Inside a steering servo the motor's end sits almost on the circuit board, and the steel can must not touch the board's copper. Design what goes between them.

Taking the motor's axis as centre, the can is 15.5 mm across. A bearing boss 4.0 mm across stands 0.6 mm out of the end. Two solder tags, each 1.2 x 0.3 mm, stand in an insulating end cap 5.5 mm either side of centre and pass on into the board, which has a 4.5 mm hole for the boss and 1.5 mm holes for the tags. There is at most 0.4 mm of height to spare. The supply is 6 V. The tags are soldered with the part in place. 20,000 a year, for next to nothing.

Six volts needs hardly any insulation. What matters is that the sheet survives soldering right beside it and costs very little. Pressboard does both: it doesn't melt near a hot tag, and a steel-rule die cuts outline and holes in one stroke.

I make it 0.25 mm thick, stiff enough to handle and well inside the 0.4 mm available. The outline is the can's own 15.5 mm. The washer can slip up to 0.25 mm sideways and bare that much of the steel rim, but the rest of it still holds the can 0.25 mm off the copper.

The holes repeat the board's: 4.5 mm in the middle, which clears the boss by 0.25 all round, and two of 1.5 mm at 5.5 mm from centre. The tags hold the washer in place, so it needs no glue. It is the same on both faces and can't be fitted the wrong way up.

The part in CadQuery (millimetres):

```python
"""Insulator."""

import cadquery as cq

MOTOR_D = 15.5
MOTOR_TAG_PITCH = 11
INSULATOR_T = 0.25
BOARD_TAIL_HOLE = 4.5
BOARD_TAG_HOLE = 1.5

# A washer of electrical pressboard, which keeps the motor's can off the board's copper
washer = (
    cq.Workplane("XY")
    .circle(MOTOR_D / 2)
    .circle(BOARD_TAIL_HOLE / 2)
    .pushPoints([(0, -MOTOR_TAG_PITCH / 2), (0, MOTOR_TAG_PITCH / 2)])
    .circle(BOARD_TAG_HOLE / 2)
    .extrude(INSULATOR_T)
)

result = washer
```
